In each drive wheel of a delivery robot the motor turns round a fixed shaft, which this part is. Distances in mm, outward from the face of the suspension arm.

- The arm has a 16 bore and four M5 threads on a 26 circle. Screws must go in from the wheel's outer end.
- Bearings 40 × 52 × 7 at 5 to 12 and at 44 to 51. The inner one stops the wheel moving outward, the outer one inward. The outer one slides off at each tyre change.
- Stator: bore 44, from 21 to 43, held by a 5 × 5 × 16 key against turning and by glue against sliding; 11 N m peak.
- Three 1.8 phase wires go from the arm's bore to the stator's inner side. A 3 encoder lead goes to the outer end.
- A read head with two M2 screws, 26 apart, sits at 57.
- Wheel load: 300 N at 34, shocks included.
- 400 a year.

The outer bearing slides over its seat at every tyre change, so the seats must be hard-wearing and true. I turn the shaft from C45 and grind both seats to 39.98 mm.

Shoulders at 12 and 44 locate the bearings. In a plain corner a grinding wheel leaves a radius, and the bearings' own corners clear only 0.3 mm, so a bearing could stand off its shoulder. Each seat therefore has a groove 2 mm wide and 0.3 mm deep at its shoulder, where the wheel runs out. That leaves 5 mm of seat under each 7 mm bearing. Between them a 44 mm seat takes the stator, with a 50 mm collar as its stop and a keyway 3 mm deep.

A 12 mm bore carries wires and encoder lead. The phase wires leave by an 8 mm cross hole centred at 17.5. It cuts through the collar and reaches 0.5 mm under the stator, so the wires are potted in it, clear of the stator's edge. It lies between two of the screw holes, with 2.4 mm of steel to each.

The four M5 screws run the length of the shaft, their heads sunk 5 mm in its outer end, so the motor comes off from outside. At about 6 kN each and a friction of 0.15, they hold 4 × 6 × 0.15 × 13 = 47 N m against the 11 N m peak. A 4 mm spigot centres the shaft in the arm.

CAD program (build123d, mm):

```python
"""Motor shaft."""

import math
from build123d import *

STATOR_BORE = 44
STACK_Z = 21
STACK_L = 22
SHAFT_D, SHAFT_L, SHAFT_BORE, SPIGOT_D, SPIGOT_L = 40, 57, 12, 16, 4
BEARING_W = 7
BEARING_ZS = (5, 44)
BOLT_R = 13
WIRE_Z = 17.5
WIRE_HOLE = 8
KEY_W, KEY_L, KEY_SUNK = 5, 16, 3  # DIN 6885
CLEAR = {3: 3.4, 4: 4.5, 5: 5.5, 6: 6.6}


def ring_of(radius, count, start=0):
    return [(radius * math.cos(a), radius * math.sin(a)) for a in (math.radians(start + 360 * k / count) for k in range(count))]


def circles(plane, *patterns):
    """A sketch of round holes; each pattern is a diameter and its places."""
    with BuildSketch(plane) as sketch:
        for diameter, places in patterns:
            with Locations(*places):
                Circle(diameter / 2)
    return sketch.sketch


def section(profile):
    """Half the section of a turned piece. Each point is (diameter, z), or (diameter, z, chamfer)."""
    with BuildSketch(Plane.XZ) as half:
        Polygon(*[(d / 2, z) for d, z, *_ in profile], align=None)
        for d, z, *edge in profile:
            if edge:
                chamfer(half.vertices().sort_by_distance((d / 2, z, 0))[0], edge[0])
    return half.sketch


def turned(profile):
    with BuildPart() as piece:
        revolve(section(profile), Axis.Z)
    return piece.part


def tapped(size, pitch, deep):
    """A blind tapped hole that goes down from z = 0, with the run-out of its core drill."""
    return turned([(0, 0), (size, 0), (size, -deep), (size - pitch, -deep), (size - pitch, -deep - 3 * pitch), (0, -deep - 3 * pitch - 0.3 * (size - pitch))])


BOLTS = ring_of(BOLT_R, 4, 45)
INNER_END = BEARING_ZS[0] + BEARING_W
COLLAR_D = 50
SEAT = SHAFT_D - 0.02
GROOVE_W, GROOVE_D = 2, SEAT - 2 * 0.3  # at each shoulder, where the grinding wheel runs out
SHAFT_PROFILE = [(SHAFT_BORE, -SPIGOT_L, 0.4), (SPIGOT_D - 0.03, -SPIGOT_L, 0.5), (SPIGOT_D - 0.03, 0), (SEAT, 0, 1), (SEAT, INNER_END - GROOVE_W),
                 (GROOVE_D, INNER_END - GROOVE_W), (GROOVE_D, INNER_END), (STATOR_BORE, INNER_END), (STATOR_BORE, STACK_Z - 2),
                 (COLLAR_D, STACK_Z - 2), (COLLAR_D, STACK_Z), (STATOR_BORE - 0.04, STACK_Z), (STATOR_BORE - 0.04, BEARING_ZS[1], 0.5), (GROOVE_D, BEARING_ZS[1]),
                 (GROOVE_D, BEARING_ZS[1] + GROOVE_W), (SEAT, BEARING_ZS[1] + GROOVE_W), (SEAT, SHAFT_L, 1), (SHAFT_BORE, SHAFT_L)]
KEY_AT = Plane((STATOR_BORE / 2 - KEY_SUNK, 0, STACK_Z + STACK_L / 2), (0, 0, 1), (1, 0, 0))
READER_SCREWS, BOLT_HEAD = ring_of(BOLT_R, 2), (9, 5)

with BuildPart() as shaft:
    revolve(section(SHAFT_PROFILE), Axis.Z)
    with Locations((0, 0, SHAFT_L)):
        with Locations(*BOLTS):
            CounterBoreHole(CLEAR[5] / 2, BOLT_HEAD[0] / 2, BOLT_HEAD[1])
        with Locations(*READER_SCREWS):
            add(tapped(2, 0.4, 5), mode=Mode.SUBTRACT)
    extrude(circles(Plane.XZ, (WIRE_HOLE, [(0, WIRE_Z)])), -COLLAR_D, mode=Mode.SUBTRACT)  # deburred; the phase wires are potted in it
    with BuildSketch(KEY_AT):
        SlotOverall(KEY_L, KEY_W)
    extrude(amount=2 * KEY_SUNK, mode=Mode.SUBTRACT)

result = shaft.part
```
